The mains current of a spot welder is switched by a thyristor module with an insulated base, and the module needs cooling. It passes a steady equivalent of 6 A at about 1.5 V, so allow 6 x 1.5 = 9 W.

The cooler stands on a steel plate with M4 threads at (±46, ±35), measured from its middle, with y to the rear. Their screws are driven from above. On top it carries the module, whose base is 21 x 93 mm, long side along y. Two M5 screws, 80 mm apart, go down through ears 6 mm thick. The module may sit up to 10 mm off the middle in x.

An 80 mm fan on the line x = 0 moves air along y; its face is at y = 54. A circuit board ends at y = -53. Sideways there is room from x = -65 to 58. The cabinet is dry, at workshop temperature. We need 300 a year.

Nine watts is little heat, so a plain finned profile is enough. I take 6063-T6, which extrudes well and conducts well, and saw it to 98 mm. That length carries the whole 93 mm module and stays clear of fan and board.

Seven fins, 3 mm thick and 26 mm deep, run along the fan's air. Their sides offer 14 x 26 x 98 = 35,700 mm². At 10 W/m²K, as in nearly still air, the rise is 9 / (0.0357 x 10) = 25 K, still to be measured.

The base is 10 mm thick, which spreads the heat and gives the M5 threads twice their diameter. The tapped holes go right through. I set them 6.5 mm left of the middle, because on the middle they would run into a fin; here they open into a gap.

A foot 11 mm wide and 4 mm thick runs along each side. Its 4.5 mm holes lie outside the fins, where a key reaches the screws from above.

The model, in build123d:

```python
"""Heat sink."""

from build123d import *

SIDES = (-1, 1)  # left, right
FAN_X = 265
SINK_X = FAN_X
SINK_W = 80
SINK_L = 98
SINK_H = 36
SINK_BASE = 10
SINK_FIN = 3
SINK_FINS = 7
SINK_FOOT = (11, 4)
SINK_SCREWS = [(i * 46, j * 35) for i in SIDES for j in SIDES]
THYRISTOR_X = SINK_X - 6.5
THYRISTOR_PITCH = 80
CLEARANCE = {3: 3.4, 4: 4.5, 5: 5.5, 6: 6.6, 8: 9}
SINKING = (Align.CENTER, Align.CENTER, Align.MAX)


def drill(places, d, depth):
    with Locations(*places):
        Cylinder(d / 2, depth, align=SINKING, mode=Mode.SUBTRACT)


foot_w, foot_t = SINK_FOOT
with BuildPart() as sink:
    with BuildSketch(Plane.XZ) as profile:
        with Locations((0, SINK_H - SINK_BASE / 2)):
            Rectangle(SINK_W, SINK_BASE)
        with GridLocations((SINK_W - SINK_FIN) / (SINK_FINS - 1), 0, SINK_FINS, 1):
            Rectangle(SINK_FIN, SINK_H, align=(Align.CENTER, Align.MIN))
        with GridLocations(SINK_W + foot_w, 0, 2, 1):
            Rectangle(foot_w, foot_t, align=(Align.CENTER, Align.MIN))
    extrude(profile.sketch, SINK_L / 2, both=True)
    drill([(x, y, foot_t) for x, y in SINK_SCREWS], CLEARANCE[4], foot_t)
    drill([(THYRISTOR_X - SINK_X, side * THYRISTOR_PITCH / 2, SINK_H) for side in SIDES], 5, SINK_BASE)

result = sink.part
```
